Two equal posts carry the sheet guard over the gears and motor belt of a coil winder, and 400 are needed a year. Each stands on the left face of a steel plate 19.05 mm thick and holds the inside of the guard's 1.52 mm sheet 27.4 mm off that face; the nearest moving part, a gear, leaves a radius of 16 mm round the post's axis. The guard weighs 42,000 mm² × 1.52 mm × 7.85 g/cm³ = 0.5 kg, so each post bears about 2.5 N, and it has to come off from outside for work on the belt while the posts stay in place, in a dry workshop.

The guard comes off and the post stays, so the two ends differ. An M5 stud, 10 mm long, screws into the plate; an M4 thread, 8.5 deep, takes the guard's screw from outside.

The post is turned from 9.53 mm bright bar in free-cutting steel, which suits small threaded pieces at 400 a year. The bar's own diameter gives the shoulder that seats on the plate. A relief of 3.7 mm under it lets the shoulder close fully, which makes the 27.4 mm length hold.

The relief is the weakest section: 2.5 N × 27.4 mm bends it with 14 N/mm² at most. Two flats, 8 across and 6 long, lie at the outer end where a spanner reaches them, and leave 2 mm of wall round the M4 thread. Finish is nickel.

The model, in CadQuery:

```python
"""Guard post."""

import cadquery as cq

GAUGE_16 = 1.52
FLAT_19 = 19.05
BRIGHT_10 = 9.53
EDGE = 0.3
PITCH = {3: 0.5, 4: 0.7, 5: 0.8, 6: 1, 8: 1.25, 10: 1.5}
CORE_HOLE = {3: 2.5, 4: 3.3, 5: 4.2, 6: 5, 8: 6.8, 10: 8.5}
RELIEF = {4: (2.9, 1.6), 5: (3.7, 2), 6: (4.4, 2), 8: (6, 3), 10: (7.7, 3.8)}  # DIN 76 B: diameter, width
THREAD_START = {4: 0.5, 5: 0.6, 6: 0.7, 8: 0.9, 10: 1}  # chamfer to below the root
POINT = 0.3  # height of a drill's point, in diameters
PLATE_R, PLATE_T = -73, FLAT_19
PLATE_L = PLATE_R - PLATE_T
POST_TAIL, FLATS_L = {5: 10, 8: 15}, 6  # threaded ends in the head plate, spanner flats
GUARD_X = -121


def blind_tap(d, face, floor, lead=0.2, pitches=2):
    """The core hole runs that many pitches past the tap."""
    pilot = CORE_HOLE[d]
    end = floor - pitches * PITCH[d]
    return section(
        (0, face),
        (d + 2 * lead, face),
        (d, face - lead),
        (d, floor),
        (pilot, floor),
        (pilot, end),
        (0, end - POINT * pilot),
    ).revolve(360, (0, 0, 0), (0, 1, 0))


def spanner_flats(across, bottom, top):
    return (
        cq.Workplane("XY", origin=(0, 0, bottom))
        .pushPoints([(-0.75 * across, 0), (0.75 * across, 0)])
        .rect(across / 2, 2 * across)
        .extrude(top - bottom)
    )


def section(*points):
    """Half of a turned piece, from (diameter, z) points."""
    return cq.Workplane("XZ").polyline([(d / 2, z) for d, z in points]).close()


def pillar(tapped, flats, d, length):
    """A post with an M5 stud under z = 0, and spanner flats at its tapped end."""
    tail, start = -POST_TAIL[5], THREAD_START[5]
    relief_d, relief_w = RELIEF[5]
    return (
        section(
            (0, tail),
            (5 - 2 * start, tail),
            (5, tail + start),
            (5, -relief_w),
            (relief_d, -relief_w),
            (relief_d, 0),
            (d, 0),
            (d, length - EDGE),
            (d - 2 * EDGE, length),
            (0, length),
        )
        .revolve(360, (0, 0, 0), (0, 1, 0))
        .cut(blind_tap(tapped, length, length - 8.5))
        .cut(spanner_flats(flats, length - FLATS_L, length))
    )


result = pillar(4, 8, BRIGHT_10, PLATE_L - GUARD_X - GAUGE_16)
```
